Middle part of a servo's case. It holds the motor and carries the gears. 50,000 a year; dust, vibration.

In mm; x toward the lead, z up from the underside's middle.
- Covers: 40 x 20, seams z 4.6 and 24.6; screws Ø2 at (±17.6, ±7.6); dowels Ø2 x 5 at (3.8, ±8.1).
- Motor Ø16 x 17, x -10.3, face z 23.4: pilot Ø5, M1.6 at y ±5.5, locating hole Ø1.5 at x -15.8. Pinion reaches z 27.2.
- First wheel Ø15.6, x -1.3, z 26.1 to 27.1, above a Ø4 bush from z 24.7.
- Second gear: rests at z 30.95; Ø2 pin at x -10.3, from z 28.8; skirt Ø7.8 inside.
- Output bearing, bore 5 x 3, x 10.1, from z 28.5; 160 N sideways.
- Potentiometer below it: pilot Ø4.5, shaft Ø3 up through the bearing, ears z 19.5, screws y ±5.9, peg (13.9, 2.6).
- Board top z 5.8.
- Cable relief at +x, 5.2 wide, squeezed to z 3.4.
- Gear seats within 0.03.

The gears' lower seats all meet in one deck, so I make deck and walls as one moulding in PBT-GF30, with 1.1 mm walls and a 1.2 mm deck.

The second gear's pin must stand exactly above the motor pinion. A 7.2 mm hood bridges the pinion and carries the pin in a boss. Its side is cut away at 8.3 mm from the first wheel's axis, which clears that wheel by about 0.5 mm.

The output bearing sits on a hollow post that lets the potentiometer's shaft through. 160 N at 1.5 mm above the step gives about 24 MPa; three tall ribs and a low one brace the post where the lever is longer.

Moulding alone doesn't hold 0.03 mm, so the seats are cored small, the journal is left large, and all are then finished. A peg under the deck lets the motor in one way only. Ledges stop the board 0.25 mm above its top, and a tongue squeezes the cable relief.

The model, in CadQuery:

```python
"""Middle case."""

import math
import cadquery as cq

LENGTH = 40
WIDTH = 20
CORNER_R = 1.3
LOWER_SEAM, UPPER_SEAM = 4.6, 24.6
CASE_L, CASE_W = 39.9, 19.9  # the middle case at its rim; its sides draw toward the deck
WALL, DRAFT, LEAD_IN = 1.1, 0.5, 0.3
SCREW_X, SCREW_Y, SCREW_HOLE_D, POST_R, COVER_POST_R = 17.6, 7.6, 2.3, 2.05, 1.9
DECK = 1.2
RIB_T = 0.9
INSIDE_R = 0.35
LIP_PLAY, DECK_LIP, DECK_LIP_H, LAP, LAP_H = 0.1, 0.8, 0.8, 0.6, 0.6  # lips at the two seams
DECK_UNDERSIDE = UPPER_SEAM - DECK
SCREW_WAIST = (LOWER_SEAM + UPPER_SEAM) / 2
DOWEL_X, DOWEL_Y, DOWEL_L, DOWEL_BOSS_D = 3.8, 8.1, 5, 3.2  # two dowels set the gear cover on the deck


class Teeth:
    def __init__(self, module, count, shift, backlash, topping=0, angle=20):
        self.module, self.count, self.shift = module, count, shift
        self.backlash, self.topping, self.angle = backlash, topping, angle


MOTOR_PINION, WHEEL_1 = Teeth(0.3, 9, 0.45, 0.01, 0.04), Teeth(0.3, 51, -0.45, 0.05)
PINION_3, OUTPUT_WHEEL = Teeth(0.4, 16, 0.25, 0.01), Teeth(0.4, 41, -0.25, 0.03)
OUTPUT_X = 10.1
CENTRE_X = OUTPUT_X - PINION_3.module * (PINION_3.count + OUTPUT_WHEEL.count) / 2
MOTOR_X = CENTRE_X - MOTOR_PINION.module * (MOTOR_PINION.count + WHEEL_1.count) / 2
WHEEL_1_Z = 26.1
PIN_D = 2
OUTER_PIN_Z = 28.8
BUSH_D = 4
BUSH_L = 1.3
BUSH_PROUD = 0.1
BUSH_BOSS_D = 7
LOWER_BUSH_Z = 24.7
HOOD_D, HOOD_UNDERSIDE, HOOD_TOP, HOOD_DRAFT, PIN_BOSS_TOP, HOOD_RELIEF_R = 7.2, 27.5, 28.6, 3, 30.95, 8.3


class Bearing:
    def __init__(self, bore, outside, width):
        self.bore, self.outside, self.width = bore, outside, width


LOWER_BEARING = Bearing(5, 9, 3)
LOWER_BEARING_Z = 28.5
OUTPUT_POST_D, OUTPUT_POST_BORE, POST_RIB_T, POST_RIB_H, POST_RIB_REACH = 5.9, 3.2, 1.4, 3.3, 8.4
POST_JOURNAL_D = LOWER_BEARING.bore - 0.01
OUTPUT_POST_TOP = LOWER_BEARING_Z + LOWER_BEARING.width - 0.1
MOTOR_D = 16
MOTOR_BOSS_D = 5
MOTOR_SCREW = 1.6
MOTOR_SCREW_Y = 5.5
MOTOR_KEY_X, POT_KEY, KEY_D, KEY_H, KEY_HOLE_D = -5.5, (3.8, 2.6), 1.2, 1, 1.5  # one peg each lets motor and potentiometer in one way only
POT_PILOT_PLAY = 0.05
POT_H = 4.5
POT_TOP = 23.2
POT_EAR_T = 0.8
POT_PILOT_D = 4.5
POT_SCREW = 1.7
POT_SCREW_Y = 5.9
POT_BOSS_D = 3.3
BOARD_T = 0.8
BOARD_Z = 5
BOARD_PLAY = 0.25
LEDGE_XS, LEDGE_Y, CRADLE_R, CRADLE_LEG, CRADLE_H = (-15, DOWEL_X, 15), 7.3, MOTOR_D / 2 + 0.2, 6, 8


class Seat:
    def __init__(self, x, y, mouth, depth, d, core_d, core_depth):  # depths count upward from the mouth
        self.x, self.y, self.mouth, self.depth = x, y, mouth, depth
        self.d, self.core_d, self.core_depth = d, core_d, core_depth


BUSH_PRESS = 0.02
MOTOR_PLAY = 0.01
BUSH_CORE_D, PIN_CORE_D, SEAT_STOCK, SEAT_LEAD_IN, REAMER_ROOM = 3.5, 1.5, 0.1, 0.2, 0.5
BUSH_DEPTH, OUTER_PIN_DEPTH = BUSH_L - BUSH_PROUD, PIN_BOSS_TOP - OUTER_PIN_Z
DECK_BUSH_SEAT = Seat(CENTRE_X, 0, LOWER_BUSH_Z + BUSH_DEPTH, -BUSH_DEPTH, BUSH_D - BUSH_PRESS, BUSH_CORE_D, -BUSH_DEPTH - REAMER_ROOM)
OUTER_PIN_SEAT = Seat(MOTOR_X, 0, PIN_BOSS_TOP, -OUTER_PIN_DEPTH, PIN_D, PIN_CORE_D, -OUTER_PIN_DEPTH - REAMER_ROOM)
DECK_DOWEL_SEATS = [Seat(DOWEL_X, s * DOWEL_Y, UPPER_SEAM, -DOWEL_L / 2, PIN_D, PIN_CORE_D, -DOWEL_L / 2 - REAMER_ROOM) for s in (-1, 1)]
MOTOR_SEAT = Seat(MOTOR_X, 0, DECK_UNDERSIDE, DECK + 0.3, MOTOR_BOSS_D + MOTOR_PLAY, MOTOR_BOSS_D - 2 * SEAT_STOCK, DECK)
CASE_SEATS = [DECK_BUSH_SEAT, OUTER_PIN_SEAT, *DECK_DOWEL_SEATS, MOTOR_SEAT]
HOOD_ROOF_R = MOTOR_SEAT.core_d / 2 - (HOOD_UNDERSIDE - UPPER_SEAM) * math.tan(math.radians(HOOD_DRAFT))
LEAD_Z = 2.55
NECK_W = 5.2
NECK_H = 2.5
NECK_SQUEEZE = 0.4
SCREW_PLACES = [(sx * SCREW_X, sy * SCREW_Y) for sx in (-1, 1) for sy in (-1, 1)]
DOWEL_PLACES = [(DOWEL_X, s * DOWEL_Y) for s in (-1, 1)]


def turned(outline, x=0, y=0):
    """A solid of revolution about an upright axis at x, y, from its (radius, z) outline."""
    return cq.Workplane("XZ").polyline(outline).close().revolve(360, (0, 0, 0), (0, 1, 0)).translate((x, y, 0))


def seat(d, mouth, floor, lead_in=LEAD_IN):
    """The outline of a round seat with a lead-in at its mouth."""
    way = math.copysign(lead_in, floor - mouth)
    return [(0, mouth), (d / 2 + lead_in * 0.6, mouth), (d / 2, mouth + way), (d / 2, floor), (0, floor)]


def cored(hole):
    """A seat as moulded: its lead-in is to size, and runs on into the core."""
    r, core, floor = hole.d / 2, hole.core_d / 2, hole.mouth + hole.core_depth
    taper = math.copysign(SEAT_LEAD_IN + (r - core) / 0.6, hole.depth)
    return turned([(0, hole.mouth), (r + 0.6 * SEAT_LEAD_IN, hole.mouth), (core, hole.mouth + taper), (core, floor), (0, floor)], hole.x, hole.y)


def finished(hole):
    """What the reamer or the boring head takes out of a seat."""
    return turned([(0, hole.mouth), (hole.d / 2, hole.mouth), (hole.d / 2, hole.mouth + hole.depth), (0, hole.mouth + hole.depth)], hole.x, hole.y)


def drafted(plan, start, end, angle=DRAFT):
    """The faces of a plan at height start, drawn up or down to end; their walls lean in by the angle."""
    return cq.Workplane("XY", origin=(0, 0, start)).placeSketch(plan).extrude(end - start, taper=angle)


def block_plan(length, width, *places):
    return cq.Sketch().push(places).rect(length, width).reset()


def disc_plan(radius, *places):
    return cq.Sketch().push(places).circle(radius).reset()


def room_plan(length, width, post_r=POST_R, corner_r=0.6):
    """The inside of a case part: a rectangle less the four screw posts."""
    return (
        cq.Sketch()
        .rect(length, width)
        .rarray(2 * (SCREW_X + post_r), 2 * (SCREW_Y + post_r), 2, 2)
        .rect(4 * post_r, 4 * post_r, mode="s")
        .reset()
        .vertices(cq.selectors.BoxSelector((-SCREW_X, -SCREW_Y, -1), (SCREW_X, SCREW_Y, 1)))
        .fillet(post_r)
        .reset()
        .vertices(">X or <X or >Y or <Y")
        .fillet(corner_r)
        .reset()
    )


def hollow(plan, mouth, floor):
    """A drafted room with a round edge at its floor."""
    return drafted(plan, mouth, floor).faces(">Z" if floor > mouth else "<Z").edges().fillet(INSIDE_R)


def hood_core():
    """The tapered room for the motor pinion under the hood."""
    return turned([(0, UPPER_SEAM), (MOTOR_SEAT.core_d / 2, UPPER_SEAM), (HOOD_ROOF_R, HOOD_UNDERSIDE), (0, HOOD_UNDERSIDE)], MOTOR_X)


def output_post_bore():
    """The way of the potentiometer's shaft through the deck's post."""
    r, step = OUTPUT_POST_BORE / 2, UPPER_SEAM - 0.2
    return turned(seat(POT_PILOT_D + POT_PILOT_PLAY, DECK_UNDERSIDE, step)[:-1] + [(r + 0.08, step), (r, OUTPUT_POST_TOP), (0, OUTPUT_POST_TOP)], OUTPUT_X)


def deck_lip():
    """The lip that closes the upper seam; it is broken at the dowels."""
    length, width = LENGTH - 2 * (WALL + LIP_PLAY), WIDTH - 2 * (WALL + LIP_PLAY)
    top = UPPER_SEAM + DECK_LIP_H
    inside = room_plan(length - 2 * DECK_LIP, width - 2 * DECK_LIP, COVER_POST_R + LIP_PLAY + DECK_LIP, 0.2)
    gap = cq.Workplane("XY", origin=(DOWEL_X, 0, UPPER_SEAM)).box(DOWEL_BOSS_D + 1, WIDTH, DECK_LIP_H, centered=(True, True, False))
    return (
        drafted(room_plan(length, width, COVER_POST_R + LIP_PLAY), UPPER_SEAM, top)
        .faces(">Z")
        .edges()
        .chamfer(LEAD_IN)
        .cut(drafted(inside, top, UPPER_SEAM, 2 * DRAFT))
        .cut(gap)
    )


def post_ribs():
    """Ribs that brace the output post against tooth and horn; the fourth is low, under the first wheel."""
    side = (
        cq.Workplane("XZ")
        .polyline([(0, 0), (POST_RIB_REACH, 0), (POST_RIB_REACH, DECK_LIP_H / 2), (OUTPUT_POST_D / 2 + 0.6, POST_RIB_H), (0, POST_RIB_H)])
        .close()
        .extrude(POST_RIB_T, both=True)
    )
    rib = drafted(block_plan(POST_RIB_REACH, POST_RIB_T, (POST_RIB_REACH / 2, 0)), 0, POST_RIB_H).intersect(side)
    low_l = OUTPUT_X - CENTRE_X - BUSH_D / 2 - 0.5
    ribs = drafted(block_plan(low_l, POST_RIB_T, (-low_l / 2, 0)), 0, WHEEL_1_Z - UPPER_SEAM - 0.5)
    for angle in (-90, 0, 90):
        ribs = ribs.union(rib.rotate((0, 0, 0), (0, 0, 1), angle))
    return ribs.translate((OUTPUT_X, 0, UPPER_SEAM))


def motor_cradle(width):
    """An arc round the motor's side, with a leg to each wall."""
    leg_x, end = MOTOR_X + CRADLE_LEG, DECK_UNDERSIDE - CRADLE_H
    legs = drafted(block_plan(WALL, width + 0.4, (leg_x + WALL / 2, 0)), DECK_UNDERSIDE, end)
    return (
        drafted(disc_plan(CRADLE_R + WALL, (MOTOR_X, 0)), DECK_UNDERSIDE, end)
        .intersect(drafted(block_plan(LENGTH, WIDTH, (leg_x + LENGTH / 2, 0)), DECK_UNDERSIDE, end))
        .union(legs)
        .cut(drafted(disc_plan(CRADLE_R, (MOTOR_X, 0)), DECK_UNDERSIDE, end, -DRAFT))
    )


def case_skin():
    """The middle case's walls and deck before they are hollowed."""
    return drafted(cq.Sketch().rect(CASE_L, CASE_W).vertices().fillet(CORNER_R).reset(), LOWER_SEAM, UPPER_SEAM)


def case_moulding():
    length, width = CASE_L - 2 * WALL, CASE_W - 2 * WALL
    rebate_top, ear_top = LOWER_SEAM + LAP_H + 0.1, POT_TOP - POT_H + POT_EAR_T
    tongue = block_plan(WALL - LIP_PLAY, NECK_W - 2 * LIP_PLAY, (length / 2 + (WALL - LIP_PLAY) / 2, 0))

    # Motor room, the rebate for the bottom cover's lip and the tongue that squeezes the strain relief onto the lead
    case = (
        case_skin()
        .cut(hollow(room_plan(length, width), LOWER_SEAM, DECK_UNDERSIDE))
        .cut(drafted(room_plan(CASE_L - 2 * LAP, CASE_W - 2 * LAP), LOWER_SEAM, rebate_top))
        .union(drafted(tongue, rebate_top, LEAD_Z + NECK_H / 2 - NECK_SQUEEZE))
    )

    # Ledges above the board, the motor's cradle and the potentiometer's bosses
    ledge_y = (LEDGE_Y + width / 2 + 0.4) / 2
    for x in LEDGE_XS:
        ledges = block_plan(1.5 * RIB_T if x == DOWEL_X else 2 * RIB_T, width / 2 + 0.4 - LEDGE_Y, (x, -ledge_y), (x, ledge_y))
        case = case.union(drafted(ledges, DECK_UNDERSIDE, BOARD_Z + BOARD_T + BOARD_PLAY))
    case = case.union(motor_cradle(width))
    pot_rib_y = (POT_SCREW_Y + width / 2) / 2
    pot_bosses = disc_plan(POT_BOSS_D / 2, (OUTPUT_X, POT_SCREW_Y), (OUTPUT_X, -POT_SCREW_Y))
    pot_ribs = block_plan(RIB_T - 0.1, width / 2 - POT_SCREW_Y, (OUTPUT_X, pot_rib_y), (OUTPUT_X, -pot_rib_y))
    case = case.union(drafted(pot_bosses, DECK_UNDERSIDE, ear_top)).union(drafted(pot_ribs, DECK_UNDERSIDE, ear_top))
    for s in (-1, 1):
        case = case.cut(turned(seat(0.8 * POT_SCREW, ear_top, DECK_UNDERSIDE + 0.3), OUTPUT_X, s * POT_SCREW_Y))
    dowel_bosses = block_plan(DOWEL_BOSS_D + 0.6, DOWEL_BOSS_D - 0.2, *DOWEL_PLACES)
    case = case.union(drafted(dowel_bosses, DECK_UNDERSIDE, UPPER_SEAM - DOWEL_L / 2 - REAMER_ROOM - RIB_T))

    # The peg that clocks the motor, and the hole for the potentiometer's
    peg_end = DECK_UNDERSIDE - KEY_H
    case = case.union(turned([(0, peg_end), (KEY_D / 2 - 0.1, peg_end), (KEY_D / 2, DECK_UNDERSIDE), (0, DECK_UNDERSIDE)], MOTOR_X + MOTOR_KEY_X))
    case = case.cut(cq.Workplane("XY", origin=(OUTPUT_X + POT_KEY[0], POT_KEY[1], DECK_UNDERSIDE)).circle(KEY_HOLE_D / 2).extrude(DECK))
    case = case.union(deck_lip())

    # Hood over the motor pinion: open toward the first wheel, it carries the outer pin
    hood = drafted(disc_plan(HOOD_D / 2, (MOTOR_X, 0)), UPPER_SEAM, HOOD_TOP, 2 * DRAFT).cut(
        drafted(disc_plan(HOOD_RELIEF_R, (CENTRE_X, 0)), UPPER_SEAM, HOOD_TOP, -2 * DRAFT)
    )
    case = (
        case.union(hood)
        .union(turned([(0, HOOD_UNDERSIDE), (HOOD_ROOF_R, HOOD_UNDERSIDE), (HOOD_ROOF_R - 0.15, PIN_BOSS_TOP), (0, PIN_BOSS_TOP)], MOTOR_X))
        .cut(hood_core())
    )
    motor_screws = (
        cq.Workplane("XY", origin=(MOTOR_X, 0, DECK_UNDERSIDE))
        .pushPoints([(0, -MOTOR_SCREW_Y), (0, MOTOR_SCREW_Y)])
        .circle(MOTOR_SCREW / 2 + 0.15)
        .extrude(DECK)
    )
    case = case.cut(motor_screws)

    # Boss of the centre pin's bush
    boss_top = DECK_BUSH_SEAT.mouth
    case = case.union(turned([(0, UPPER_SEAM), (BUSH_BOSS_D / 2 + 0.05, UPPER_SEAM), (BUSH_BOSS_D / 2, boss_top), (0, boss_top)], CENTRE_X))

    # Hollow post for the lower bearing
    post, journal = OUTPUT_POST_D / 2, POST_JOURNAL_D / 2 + SEAT_STOCK
    case = case.union(turned([(0, UPPER_SEAM), (post + 0.4, UPPER_SEAM), (post + 0.1, UPPER_SEAM + 0.4), (post, LOWER_BEARING_Z), (journal + 0.03, LOWER_BEARING_Z),
                              (journal, OUTPUT_POST_TOP - 0.5), (journal - 0.25, OUTPUT_POST_TOP), (0, OUTPUT_POST_TOP)], OUTPUT_X))
    case = case.union(post_ribs()).cut(output_post_bore())
    for hole in CASE_SEATS:
        case = case.cut(cored(hole))

    # Ways of the case screws, cored from both ends
    r = SCREW_HOLE_D / 2
    for x, y in SCREW_PLACES:
        case = case.cut(turned([(0, LOWER_SEAM), (r + 0.05, LOWER_SEAM), (r - 0.05, SCREW_WAIST), (r + 0.05, UPPER_SEAM), (0, UPPER_SEAM)], x, y))
    return case


case = case_moulding()
for hole in CASE_SEATS:
    case = case.cut(finished(hole))

# The lower bearing's journal
journal_stock = (
    cq.Workplane("XY", origin=(OUTPUT_X, 0, LOWER_BEARING_Z))
    .circle(OUTPUT_POST_D)
    .circle(POST_JOURNAL_D / 2)
    .extrude(LOWER_BEARING.width)
)

result = case.cut(journal_stock)
```
